Pulling a finger tab forward lets a drawn-out server come off its rail. This link carries the tab and lifts the tail of a lock pawl far behind it. From the lock's middle, x runs back; z is up from the rail's centre line (mm).

- Guides: two 4 mm shoulders, 1.11 long, at x −179 and 79, z 0.95.
- Motion: 7.5 forward from rest, and no way back past rest.
- Pawl tail: 1.5 radius, at x 61.4. Support it at z −1.6; lift it by at least 3.
- Tab: two 2 mm pegs at x −164 and −156, z 0.
- Return spring, 4 across: pulls rearward at x −150, z 0.95, and lies partly in the link's plane from there to x −120.
- In the same plane, other parts fill z −3.5 upward from x −118 to 32, and the pawl's arm fills z −1.3 upward from there to its tail.
- Room below ends at z −8.0.
- Finger pull up to 30 N; dry indoor air; 100,000 a year.

Tab and pawl are more than 220 mm apart, with other parts between them, so the link passes underneath. A strip 4 mm deep, its top at z −3.7, joins a head at the front to a cam plate at the rear. At 30 N, applied 5.7 mm off its middle, it sees 30 × 5.7 / 2.43 = 70 MPa in bending, or 82 MPa at its rear end if the shoulder there, 6.65 mm off, stops the whole pull, so 0.91 mm DC01 will do, stamped in a progressive die and zinc plated.

The two slots are 11.5 mm long and 4.2 mm wide. At rest the shoulders stand at their front ends, so the link moves 7.5 mm forward and no other way.

The cam has a flat land under the pawl's tail, then a 25° ramp: 7.5 × tan 25° = 3.5 mm of lift. 

The head ends at x −152, which leaves the spring its room. A bent post with a 4 mm wide head holds the spring's eye.

The part in FreeCAD (millimetres):

```python
"""White link."""

from math import radians, tan
import FreeCAD as App
import Part
from FreeCAD import Vector

THIN, THIN_R = 0.91, 0.5  # sheet, and its inside bend radius
PLAY = 0.1
RUN = 0.2
STOP_X = (32, 46)
NOSE_GAP = STOP_X[1] - STOP_X[0] + 0.8
PAWL_Z = 1.4
PAWL_NOSE = 20
PAWL_TAIL = (-34, -1.5)
PAWL_TIP = 1.5
PAWL_REACH = NOSE_GAP / 2 + PAWL_NOSE
LINK_Z, STRIP_Z, LINK_STROKE, LINK_RAMP = (-3.5, 5.4), (-7.7, -3.7), 7.5, 25
WHITE_X = (-183, 91)
WHITE_SLOTS = (-179, 79)
TABS_X = (-160, -95)
HOOKS_X, POST_W, POST_H, POST_HEAD = (-150, -120), 2, 4.2, (4, 1.2)  # the return spring's two ends, and the post that holds the front one
TAB_PEGS = 4
LINK_MID = sum(LINK_Z) / 2
SMALL = (2, 3.2, 4, 0.7)
SHOULDER = 4


def prism(points, direction):
    return Part.Face(Part.makePolygon(points + points[:1])).extrude(direction)


def edges_along(shape, axis):
    return [e for e in shape.Edges if abs(e.tangentAt(e.FirstParameter).dot(axis)) > 0.999]


def nearest_edge(shape, point):
    return min(shape.Edges, key=lambda e: e.CenterOfMass.distanceToPoint(point))


# Land and ramp under the tail of the rear pawl
land, tail = PAWL_Z + PAWL_TAIL[1] - PAWL_TIP, PAWL_REACH - PAWL_TAIL[0]
foot = tail + PAWL_TIP * tan(radians(LINK_RAMP / 2))
cam = [(tail - 2.5, land), (foot, land), (foot + (LINK_Z[1] - land) / tan(radians(LINK_RAMP)), LINK_Z[1])]

(front, rear), (low, strip), high, block = WHITE_X, STRIP_Z, LINK_Z[1], HOOKS_X[0] - 2
outline = [(front, low), (rear, low), (rear, high), *cam[::-1], (cam[0][0] - 2, strip), (block, strip), (block, high), (front, high)]

bar = prism([Vector(x, 0, z) for x, z in outline], Vector(0, -THIN, 0))
bar = bar.makeFillet(0.6, edges_along(bar, Vector(0, 1, 0)))

# A headed post takes the spring's eye
hook, (head_w, head_h) = HOOKS_X[0], POST_HEAD
profile = [(block, 0), (hook, 0), (hook, -POST_H), (hook - THIN, -POST_H), (hook - THIN, -THIN), (block, -THIN)]
post = prism([Vector(x, y, LINK_MID - POST_W / 2) for x, y in profile], Vector(0, 0, POST_W))
post = post.makeFillet(THIN_R + THIN, [nearest_edge(post, Vector(hook, 0, LINK_MID))])
post = post.makeFillet(THIN_R, [nearest_edge(post, Vector(hook - THIN, -THIN, LINK_MID))])

head = Part.makeBox(THIN, head_h, head_w, Vector(hook - THIN, -POST_H, LINK_MID - head_w / 2))
head = head.makeFillet(0.5, edges_along(head, Vector(1, 0, 0)))

# The slots run from their rivets
slots = []
slot_r = (SHOULDER + RUN) / 2
half = (SHOULDER + LINK_STROKE) / 2 - slot_r
for x in WHITE_SLOTS:
    mid = x + LINK_STROKE / 2
    left, right = mid - half, mid + half
    bottom, top = LINK_MID - slot_r, LINK_MID + slot_r
    wire = Part.Wire([
        Part.LineSegment(Vector(left, 0, bottom), Vector(right, 0, bottom)).toShape(),
        Part.Arc(Vector(right, 0, bottom), Vector(right + slot_r, 0, LINK_MID), Vector(right, 0, top)).toShape(),
        Part.LineSegment(Vector(right, 0, top), Vector(left, 0, top)).toShape(),
        Part.Arc(Vector(left, 0, top), Vector(left - slot_r, 0, LINK_MID), Vector(left, 0, bottom)).toShape(),
    ])
    slots.append(Part.Face(wire).extrude(Vector(0, -THIN, 0)))

# Rivet holes, countersunk on the inner face
holes = []
down = Vector(0, -1, 0)
for x in (TABS_X[0] - TAB_PEGS, TABS_X[0] + TAB_PEGS):
    holes.append(Part.makeCylinder((SMALL[0] + PLAY) / 2, THIN, Vector(x, 0, 0), down))
    holes.append(Part.makeCone(SMALL[1] / 2, 0, SMALL[1] / 2, Vector(x, 0, 0), down))

result = bar.fuse(post).fuse(head)
for tool in slots + holes:
    result = result.cut(tool)
result = result.removeSplitter()
Part.show(result)
```
